Between two joints of a robot arm, twelve countersunk M5 screws sit in a ring-shaped collar. We need a cover that hides them and keeps out dust and splashed water, to IP54 for the arm as a whole.

The collar is 149 mm in diameter and 15 mm long, starting at a shoulder. The screw heads lie 0.3 mm below its surface, and there is one 3 mm notch in its free end. The next joint's housing begins 16 mm from the shoulder and turns at up to 180° a second, so the cover must not drag on it.

A fitter has to remove the cover to reach the screws and put it back without tools or glue. Indoor air, water-based cleaners. Two per arm, 300 a year.

It has to come off by hand and hold without glue, so I choose an endless rubber ring that is stretched on. EPDM stands water, cleaners and ageing. It does not stand oil, which is acceptable here.

The ring's bore is 147 mm, 2 mm under the collar. Stretched by 1.4%, it grips all round yet still peels off easily. The wall is 3 mm, stiff enough to lie flat over the countersinks.

Its height is 15.7 mm. That covers the whole collar and most of the gap beyond it, and leaves 0.3 mm to the turning housing. The seal against splashes is to be tested with the arm.

The section is a plain rectangle, so the rings are cut from extruded tube, 153 mm outside. No mould has to be paid for, but two sizes must be held. Tube this wide that is cured free can vary by 2% in bore, about 3 mm, and the grip is only 2 mm. So it is cured on a mandrel, to a bore of 147 ± 1 mm. The rings are then cut square on a lathe, 15.7 mm high, +0/−0.4 mm. An ordinary cut of ± 0.5 mm could leave a ring that drags on the housing; at 15.3 mm it still covers the collar.

The part in CadQuery (millimetres):

```python
"""Large band. An endless rubber ring, 2 mm under size, that is stretched over a collar and covers its screws."""

import cadquery as cq

BAND_T = 2
BAND_GAP = 0.3
BAND_GRIP = 1

# The collar that the band covers
SEAT = 149
LENGTH = 16

result = (
    cq.Workplane("XY")
    .circle(SEAT / 2 + BAND_T)
    .circle(SEAT / 2 - BAND_GRIP)
    .extrude(LENGTH - BAND_GAP)
)
```
